A toy robot turns its upper body by walking a small pinion round a gear that stands still on the pelvis. That fixed gear is wanted here, 100,000 a year.

The pelvis ends in a round neck on the turning axis. Heights are from the neck's top face. The neck is split down the middle and closes round whatever stands in it; its hexagonal socket is 7 mm across flats and 4.2 mm deep. A 2 mm steel shaft turns on the same axis and passes right through.

The pinion has 10 teeth of module 0.5, profile shift +0.3 and 20 degrees of pressure angle. Its axis is 12.5 mm from the gear's, and its teeth reach from 0.8 mm below the datum to 2.8 mm above. An arm swings over the gear at height 2.7. A clutch lets the pinion slip at 28 N mm at most, as when a child holds the body.

With 12.5 mm between axes and a 10-tooth pinion, the gear has 40 teeth, shifted by −0.3 to match. The body therefore turns once for four turns of the pinion about its own axis, relative to the body.

The slipping clutch sets the load: 28/2.5 = 11 N on a tooth, or 112 N mm on the gear. Over a face of 2.5 mm, one tooth loaded at its tip sees about 41 MPa at the root. Acetal yields near 65, so I use nearly all the height under the arm for the teeth.

A hexagonal stem, 6.92 mm across flats and 4 mm long, takes the torque into the split neck, which needs no screw or key. The 2.12 mm bore lets the steel shaft run freely inside the standing gear.

Teeth, stem and bore all point one way, so the piece lies wholly in one half of a simple mould.

The model, in build123d:

```python
"""Waist gear."""

import math
from functools import cache
from build123d import *

REACH = 60  # length of the bore's cutter, which passes both ends
MODULE, SHIFT, BACKLASH, PRESSURE = 0.5, 0.3, 0.12, 20
WAIST_TEETH = 40
RUNNING_D = 2.12
WAIST_GEAR_T = 2.5
JOURNAL_HEX = 7
JOURNAL_STEM = 4
CUT = Mode.SUBTRACT


def tan(degrees):
    return math.tan(math.radians(degrees))


def polar(r, degrees, about=(0, 0)):
    return about[0] + r * math.cos(math.radians(degrees)), about[1] + r * math.sin(math.radians(degrees))


def teeth(count, shift):
    """An involute gear's outline, with a tooth on +x."""
    pitch = MODULE * count / 2
    base, root, tip = pitch * math.cos(math.radians(PRESSURE)), pitch + MODULE * (shift - 1.25), pitch + MODULE * (shift + (0.85 if count < 17 else 1))
    involute = lambda r: math.tan(a := math.acos(min(base / r, 1))) - a
    half = lambda r: math.degrees((MODULE * (math.pi / 2 + 2 * shift * tan(PRESSURE)) - BACKLASH / 2) / (2 * pitch) + involute(pitch) - involute(r))
    low, edges = max(base, root), []
    for k in range(count):
        flanks = [[polar(r, 360 * k / count + way * half(r)) for r in (root, low, (low + tip) / 2, tip)] for way in (-1, 1)]
        for flank in flanks:
            edges += [Edge.make_three_point_arc(*flank[1:]), *([Edge.make_line(*flank[:2])] if low > root else [])]
        edges += [Edge.make_line(flanks[0][3], flanks[1][3]), Edge.make_line(flanks[1][0], polar(root, 360 * (k + 1) / count - half(root)))]
    return Face(Wire(edges))


@cache
def make_waist_gear():
    """It stands still: the pelvis's neck closes round its hexagon stem. The steel shaft runs in its bore.
    Drawn upside down: z = 0 is the gear's upper face, and +z points down into the neck."""
    with BuildPart() as gear:
        extrude(teeth(WAIST_TEETH, -SHIFT), WAIST_GEAR_T, dir=(0, 0, 1))
        with BuildSketch():
            RegularPolygon(JOURNAL_HEX / 2 - 0.04, 6, major_radius=False, rotation=90)
        extrude(amount=WAIST_GEAR_T + JOURNAL_STEM)
        Cylinder(RUNNING_D / 2, REACH, mode=CUT)
    return gear.part


result = make_waist_gear()
```
